Design the right arm of a humanoid that gestures but lifts nothing. Its elbow is sculpted and does not move. At the shoulder it meets a 98 mm disc, 229 mm from the robot's middle, with six M4 clearance holes on an 84 mm circle, one of them straight ahead of the shoulder axis when the arm hangs; a hub and screw heads stand out of the disc within a 54 mm circle. The hand joins 452 mm below the shoulder axis, 253 mm from the middle and 45 mm ahead, with a 23.7 mm spigot and a 4.7 mm peg 19 mm in front of it. A visitor may tug the fingertips sideways with 60 N, 0.62 m from the axis. The shoulder motor has 7 N m, so the arm must be light. It stays within 425 mm of the middle to pass doors, and is white. Thirty a year.

A light, closed, curved limb calls for a hollow moulding. Rotational moulding makes it in one piece, without a core or a seam to glue, in a mould cheap enough for this volume. I use PA6 with a 3.2 mm wall, painted white.

The tug gives 60 × 0.62 = 37 N m at the root. Six fasteners on an 84 mm circle share it, the worst with at most 37 / (3 × 0.042) = 295 N. A thread in 3.2 mm of nylon would strip in time, so the root face has six 6 mm holes for steel rivet nuts.

That face is flat and 230 mm from the middle, which leaves 1 mm for the nuts' heads. A 60 mm opening clears the hub and its screws. At the wrist, a 24 mm hole takes the spigot, and a 5 mm hole the peg that sets the hand's angle. Both leave 0.15 mm all round for adhesive.

The part in build123d (millimetres):

```python
"""Right arm."""

import math
from bisect import bisect
from functools import cache
from itertools import accumulate
from build123d import *

ARM_WALL, ROOT_X = 3.2, 230
ARM = [(ROOT_X, -57, ROOT_X, 56, 53), (232, -62, 232, 61, 58), (237, -65, 239, 64, 61), (243, -69, 268, 58, 62), (249, -77, 309, 35, 62), (253, -88, 347, -10, 61),
       (256, -110, 369, -75, 60), (257, -160, 376, -150, 58), (257, -215, 376, -215, 54), (257, -255, 372, -255, 53), (248, -295, 362, -295, 53),
       (238, -345, 340, -345, 47), (230, -400, 308, -400, 39), (226, -434, 290, -434, 34), (224, -448, 284, -448, 32), (227, -452, 280, -452, 29)]
ARM_SWEEP = [(-470, -52), (-400, -26), (-330, 0), (-260, 22), (-190, 19), (-120, 7), (-60, 0), (0, 0), (80, 0)]  # the elbow's fixed bend: z, y
WRIST = (253, -45, -452)
WRIST_HOLE = 24
ROOT_HOLE = 60
WRIST_PEG, WRIST_PEG_HOLE = (WRIST[0], WRIST[1] - 19), 5  # clocks the hand


def circle(d, angles):
    return [(d / 2 * math.cos(math.radians(a)), d / 2 * math.sin(math.radians(a))) for a in angles]


ROOT_HOLES = circle(84, range(30, 360, 60))


def fair(rows, knots=None):
    """A natural cubic spline through rows, as a function of the knots (the first column, if none are given)."""
    knots = knots or [r[0] for r in rows]
    h = [b - a for a, b in zip(knots, knots[1:])]
    columns = []
    for v in zip(*rows):
        up, m = [0], [0]
        for k in range(1, len(h)):
            pivot = 2 * (h[k - 1] + h[k]) - h[k - 1] * up[-1]
            m.append((6 * ((v[k + 1] - v[k]) / h[k] - (v[k] - v[k - 1]) / h[k - 1]) - h[k - 1] * m[-1]) / pivot)
            up.append(h[k] / pivot)
        m.append(0)
        for k in range(len(h) - 1, 0, -1):
            m[k] -= up[k] * m[k + 1]
        columns.append((v, m))

    def at(s):
        k = min(max(bisect(knots, s) - 1, 0), len(h) - 1)
        b = (s - knots[k]) / h[k]
        a = 1 - b
        return [a * v[k] + b * v[k + 1] + ((a ** 3 - a) * m[k] + (b ** 3 - b) * m[k + 1]) * h[k] ** 2 / 6 for v, m in columns]
    return at


def inset(rings, depth, closed):
    """The rings, moved into the body square to its surface. They rise, and run anticlockwise."""
    moved, count = [], len(rings[0])
    for j, ring in enumerate(rings):
        below, above = rings[max(j - 1, 0)], rings[min(j + 1, len(rings) - 1)]
        beside = [((i - 1) % count, (i + 1) % count) if closed else (max(i - 1, 0), min(i + 1, count - 1)) for i in range(count)]
        moved.append([p - (ring[b] - ring[a]).cross(above[i] - below[i]).normalized() * depth for i, (p, (a, b)) in enumerate(zip(ring, beside))])
    return moved


def sleeved(rings):
    """A solid through rings of points that fan round a right angle, with flat ends."""
    sleeve = Face.make_surface_from_array_of_points([ring + ring[:1] for ring in rings], tol=0.02, min_deg=3)
    rims = [Face(Wire(edge)) for edge in sleeve.edges() if (edge @ 0 - edge @ 1).length < 1e-3]
    return Solid(Shell([sleeve, *rims])).fix()


def limb_rings(rows, fullness, count, between=3):
    """Oval rings from the inner to the outer point of each row, from the tip of the limb up."""
    knots = [0, *accumulate(math.dist(a[:5], b[:5]) ** 0.7 for a, b in zip(rows, rows[1:]))]
    curve, rings = fair(rows, knots), []
    for s in [a + (b - a) * k / between for a, b in zip(knots, knots[1:]) for k in range(between)] + knots[-1:]:
        x0, z0, x1, z1, deep, *y = curve(s)
        middle, out = Vector((x0 + x1) / 2, sum(y), (z0 + z1) / 2), Vector((x1 - x0) / 2, 0, (z1 - z0) / 2)
        ways = [(-math.cos(t), -math.sin(t)) for t in (2 * math.pi * k / count for k in range(count))]
        rings.append([middle + (out * u + Vector(0, deep * v, 0)) * (abs(u) ** fullness + abs(v) ** fullness) ** (-1 / fullness) for u, v in ways])
    return rings[::-1]


@cache
def arm_skin(depth=0.0):
    bend = fair(ARM_SWEEP)
    rings = [[p + Vector(0, bend(p.Z)[1], 0) for p in ring] for ring in limb_rings(ARM, 2.25, 28)]
    if depth:
        rings = inset(rings, depth, True)[1:-1]
        rings[0] = [Vector(p.X, p.Y, ARM[-1][1] + depth) for p in rings[0]]
        rings[-1] = [Vector(ROOT_X + depth, p.Y, p.Z) for p in rings[-1]]
    return sleeved(rings)


BELOW = (Align.CENTER, Align.CENTER, Align.MAX)
CUT = Mode.SUBTRACT


def level(z):
    return Plane.XY.offset(z)


def holes(plane, spots, d, depth):
    with Locations(*[plane.location * Pos(*spot) for spot in spots]):
        Cylinder(d / 2, depth, align=BELOW, mode=CUT)


@cache
def make_left_arm():
    with BuildPart() as arm:
        add(arm_skin())
        add(arm_skin(ARM_WALL), mode=CUT)
        root = Plane((ROOT_X - 1, 0, 0), (0, 0, 1), (-1, 0, 0))
        holes(root, [(0, 0)], ROOT_HOLE, 6)
        holes(root, ROOT_HOLES, 6, 6)  # M4 rivet nuts
        holes(level(WRIST[2] + 6), [WRIST[:2]], WRIST_HOLE, 8)
        holes(level(WRIST[2] + 5), [WRIST_PEG], WRIST_PEG_HOLE, 7)
    return arm.part


part = make_left_arm()

with BuildPart() as mirrored:
    add(part)
    mirror(about=Plane.YZ, mode=Mode.REPLACE)

result = mirrored.part
```
